This is the cylinder and frame of a small air gripper, 10,000 a year, at up to 0.7 MPa, within 22 × 12 mm across. Measured forward from its rear face, it takes a host boss in a 7 mm H8 bore to 1.2 mm, a 7 × 0.4 retaining ring at 1.55, a cap seated at 2.6 (flange 6.9, spigot 5.94 to 5.0), a 5.94 piston working between 5.6 and 10.5 whose 6.16 seal enters from the front, a rod holder seated at 14.2 (spigot 6.34 from 11.3, flange 7.4) and an M8 × 0.5 lock from 16.8 to 19.6. M3 host screws cross at 16.6, 12 apart; two M3 fittings share one narrow side; a guide with a saddle 6.72 wide and 4.2 deep seats at 22, its M1.6 screws 8.1 off centre at 24.2; and two levers 2.35 thick turn on 2.01 pins, 5.6 off centre at 23.3.

The piston runs directly in the body, so I want light metal with a hard skin: 6063-T6, hard anodised. The section is constant for most of the length, so it is sawn from an extrusion 20 × 10 mm that carries the label band, then milled and bored.

The cylinder is 6.0 mm. Ahead of it the bore widens to 6.4 mm, so the 6.16 mm seal passes the front air hole without touching, and a 15° cone then squeezes it in. Each port's 0.8 mm drilling is offset toward its chamber, to open beside the cap or the holder.

The nose is 6.6 mm thick for the guide's saddle, with a 2.5 mm slot for the levers. The pin holes are reamed to 2.0 mm for a light press and stop on a floor, with a 1 mm vent for driving the pins out. Between the lock's thread and each M3 hole only 0.5 mm remains, outside the pressure.

The part in FreeCAD (millimetres):

```python
"""Body."""

import math
import FreeCAD as App
import Part
from FreeCAD import Vector

WIDTH, THICK, BODY_LEN, BODY_EDGE_R = 20.0, 10.0, 22.0, 0.2
BAND_W, BAND_DEPTH = 6.6, 0.3
NOSE_LEN, NOSE_T, NOSE_R = 3.9, 6.6, 0.5
NOSE_END = BODY_LEN + NOSE_LEN
SLOT_H, SLOT_Z, SLOT_CHAMFER = 2.5, 20.0, 0.2
NOSE_SINK, NOSE_SINK_ANGLE = 0.15, 118  # a side: leads in the lever shafts and the guide screws
MOUNT_D = 3.0
MOUNT_X = 6.0
MOUNT_Z = 16.6
M3_SINK = 3.7
PORT_D = 3.0
PORT_CORE = 2.5
PORT_Y, OPEN_PORT_Z, SHUT_PORT_Z = 1.4, 4.1, 12.0
PORT_THREAD, PORT_DEPTH = 4.8, 5.8
PASSAGE_D, PASSAGE_OFFSET, PASSAGE_DEPTH = 0.8, 0.8, 8.0  # from each port's floor into its chamber
PORTS = [(-PORT_Y, OPEN_PORT_Z), (PORT_Y, SHUT_PORT_Z)]
PASSAGES = [(-PORT_Y, OPEN_PORT_Z + PASSAGE_OFFSET), (PORT_Y, SHUT_PORT_Z - PASSAGE_OFFSET)]
BORE, HOLDER_BORE, HOLDER_BORE_Z = 6.0, 6.4, 10.7
PISTON_LEAD_ANGLE = 15.0  # the cone from the holder's bore into the cylinder; the free piston seal is 6.16 across
LEAD_IN, LEAD_IN_ANGLE = 0.3, 20.0  # the gaskets' cones open to 6.6 and 7.0, for rings that are 6.3 and 6.75 across on their grooves
PISTON_LEAD_LEN = (HOLDER_BORE - BORE) / 2 / math.tan(math.radians(PISTON_LEAD_ANGLE))
LEAD_IN_LEN = LEAD_IN / math.tan(math.radians(LEAD_IN_ANGLE))
PILOT_D, PILOT_DEPTH, PILOT_CHAMFER = 7.0, 2.6, 0.3  # 7 H8 locating bore, free to the ring
RING_GROOVE_D, RING_GROOVE_Z, RING_GROOVE_W = 7.4, 1.5, 0.5  # for a 7 mm internal retaining ring
LOCK_D, LOCK_PITCH, LOCK_THREAD_Z = 8.0, 0.5, 15.6  # M8 x 0.5
SEAT_D, SEAT_Z = LOCK_D - LOCK_PITCH, 14.2
THROAT_D = 8.2
SCREW_X = 8.1
SCREW_Z = 24.2
GUIDE_SCREW = (1.6, 0.35, 3.0, 2.8, 0.5)
SHAFT_X = 5.6
SHAFT_Z = 23.3
SHAFT_HOLE = 2.0
SHAFT_CORE, SHAFT_CORE_LEN = 1.9, 0.5  # the reamer leaves the end of the hole as drilled; the shaft's cone stands in it
SHAFT_FLOOR, SHAFT_VENT = 0.4, 1.0  # a punch drives the shaft out through the vent


def mouths(side, y, x, z):
    """A pair of holes, x to either side of the bore, on the face at side * y."""
    return [Vector(way * x, side * y, z) for way in (-1, 1)]


def sink(mouth, into, radius, angle):
    """A countersink's cone, with clear room in front of its mouth."""
    cone = Part.makeCone(radius, 0, radius / math.tan(math.radians(angle / 2)), mouth, into)
    return cone.fuse(Part.makeCylinder(radius, THICK / 2, mouth, into * -1))


def turned(profile):
    """A solid of revolution about Z from (diameter, z) corners."""
    points = [Vector(d / 2, 0, z) for d, z in profile]
    face = Part.Face(Part.makePolygon(points + points[:1]))
    return face.revolve(Vector(0, 0, 0), Vector(0, 0, 1), 360)


def body_block():
    block = Part.makeBox(WIDTH, THICK, NOSE_END, Vector(-WIDTH / 2, -THICK / 2, 0))
    block = block.makeFillet(BODY_EDGE_R, [e for e in block.Edges if e.BoundBox.ZLength > BODY_LEN])
    band = Part.makeBox(BAND_W, 2 * BAND_DEPTH, NOSE_END, Vector(-BAND_W / 2, THICK / 2 - BAND_DEPTH, 0))
    return block.cut(band)


def nose_side():
    half = [
        (SLOT_H / 2, SLOT_Z), (SLOT_H / 2, NOSE_END - SLOT_CHAMFER), (SLOT_H / 2 + SLOT_CHAMFER, NOSE_END),
        (NOSE_T / 2, NOSE_END), (NOSE_T / 2, BODY_LEN), (THICK / 2 + 1, BODY_LEN), (THICK / 2 + 1, 0)]
    corners = half + [(-y, z) for y, z in reversed(half)]
    points = [Vector(-WIDTH, y, z) for y, z in corners]
    side = Part.Face(Part.makePolygon(points + points[:1])).extrude(Vector(2 * WIDTH, 0, 0))
    edges = [e for e in side.Edges
             if e.BoundBox.XLength > WIDTH
             and abs(abs(e.CenterOfMass.y) - NOSE_T / 2) < 1e-6 and e.CenterOfMass.z > SLOT_Z]
    return side.makeFillet(NOSE_R, edges)


# nose with the lever slot
body = body_block().common(nose_side())

# pilot, ring groove, cylinder, holder's bore and seat, lock thread and throat
groove_end = RING_GROOVE_Z + RING_GROOVE_W
body = body.cut(turned([
    (0, 0), (PILOT_D + 2 * PILOT_CHAMFER, 0), (PILOT_D, PILOT_CHAMFER), (PILOT_D, RING_GROOVE_Z),
    (RING_GROOVE_D, RING_GROOVE_Z), (RING_GROOVE_D, groove_end), (PILOT_D, groove_end), (PILOT_D, PILOT_DEPTH),
    (BORE + 2 * LEAD_IN, PILOT_DEPTH), (BORE, PILOT_DEPTH + LEAD_IN_LEN), (BORE, HOLDER_BORE_Z - PISTON_LEAD_LEN),
    (HOLDER_BORE, HOLDER_BORE_Z), (HOLDER_BORE, SEAT_Z - LEAD_IN_LEN), (HOLDER_BORE + 2 * LEAD_IN, SEAT_Z),
    (SEAT_D, SEAT_Z), (SEAT_D, LOCK_THREAD_Z), (LOCK_D, LOCK_THREAD_Z), (LOCK_D, SLOT_Z),
    (THROAT_D, SLOT_Z), (THROAT_D, NOSE_END), (0, NOSE_END)]))

tools = []

# mounting holes, countersunk from both faces
into = Vector(0, -1, 0)
for mouth in mouths(1, THICK / 2, MOUNT_X, MOUNT_Z):
    tools.append(Part.makeCylinder(MOUNT_D / 2, THICK, mouth, into))
for side in (-1, 1):
    for mouth in mouths(side, THICK / 2, MOUNT_X, MOUNT_Z):
        tools.append(sink(mouth, Vector(0, -side, 0), M3_SINK / 2, 90))

# lever shafts and guide screws, from the label side into both tines
for mouth in mouths(1, NOSE_T / 2, SHAFT_X, SHAFT_Z):
    tools += [
        Part.makeCylinder(SHAFT_HOLE / 2, NOSE_T - SHAFT_FLOOR - SHAFT_CORE_LEN, mouth, into),
        sink(mouth, into, SHAFT_HOLE / 2 + NOSE_SINK, NOSE_SINK_ANGLE),
        Part.makeCylinder(SHAFT_CORE / 2, NOSE_T - SHAFT_FLOOR, mouth, into),
        Part.makeCylinder(SHAFT_VENT / 2, NOSE_T, mouth, into)]
for mouth in mouths(1, NOSE_T / 2, SCREW_X, SCREW_Z):
    tools += [
        Part.makeCylinder(GUIDE_SCREW[0] / 2, NOSE_T, mouth, into),
        sink(mouth, into, GUIDE_SCREW[0] / 2 + NOSE_SINK, NOSE_SINK_ANGLE)]

# air ports
into = Vector(-1, 0, 0)
for y, z in PORTS:
    mouth = Vector(WIDTH / 2, y, z)
    tools += [
        Part.makeCylinder(PORT_D / 2, PORT_THREAD, mouth, into),
        sink(mouth, into, M3_SINK / 2, 90),
        Part.makeCylinder(PORT_CORE / 2, PORT_DEPTH, mouth, into)]
for y, z in PASSAGES:
    tools.append(Part.makeCylinder(PASSAGE_D / 2, PASSAGE_DEPTH, Vector(WIDTH / 2, y, z), into))

for tool in tools:
    body = body.cut(tool)

result = body.removeSplitter()
Part.show(result)
```
